The side panels of a seat-moving platform are 2.5 mm steel, and each has a large flat sloping face that can ring when the drives play road vibration. Please design a lining for the inner side of that face, to add stiffness and friction.

The flat is at least 74 mm high and 356 mm long at its shorter, upper edge. Measured from the middle of the face, the panel has eight 3.3 mm holes for 3.2 mm blind rivets: four columns at ±51 and ±153 mm along it, in two rows at ±28 mm. The rivets allow a total grip of 3.5 mm. Apart from vibration it carries no load. It is used indoors but can be seen from below. We need 2,000 a year.

A grip of 3.5 mm less the panel's 2.5 leaves 1 mm, so this is a 1 mm sheet of DC01, laser-cut and flat. Riveted face to face, it stiffens the panel and rubs on it when the panel bends.

At 322 × 67 mm it covers most of the face and stays off the bends. The outer rivets are 8 mm from its ends and 5.5 mm from its long edges, and the corners have a 2 mm radius.

The sheet is powder-coated all over, as masking eight small holes would cost more than it is worth. The holes are therefore cut at 3.5 mm. A coat of 0.07 mm on the wall of each hole closes them to 3.36, which still passes a 3.2 mm rivet.

The model, in FreeCAD:

```python
"""Backing plate."""

import FreeCAD as App
import Part
from FreeCAD import Vector

SIDES = (-1, 1)
SKIN_T = 1
COATED_HOLE = 3.5  # in the backing sheets, which are coated all over: the powder closes it to 3.36 for the rivet
BACKING = (322, 67)
BACKING_RIVETS = (102, 56)
BACKING_HOLES = [((k - 1.5) * BACKING_RIVETS[0], s * BACKING_RIVETS[1] / 2) for k in range(4) for s in SIDES]

plate = Part.makeBox(BACKING[0], BACKING[1], SKIN_T, Vector(-BACKING[0] / 2, -BACKING[1] / 2, -SKIN_T))
corners = [e for e in plate.Edges if e.BoundBox.ZLength > SKIN_T / 2]
plate = plate.makeFillet(2, corners)
holes = [Part.makeCylinder(COATED_HOLE / 2, SKIN_T + 2, Vector(x, y, -SKIN_T - 1)) for x, y in BACKING_HOLES]
plate = plate.cut(holes)

result = plate
Part.show(result)
```
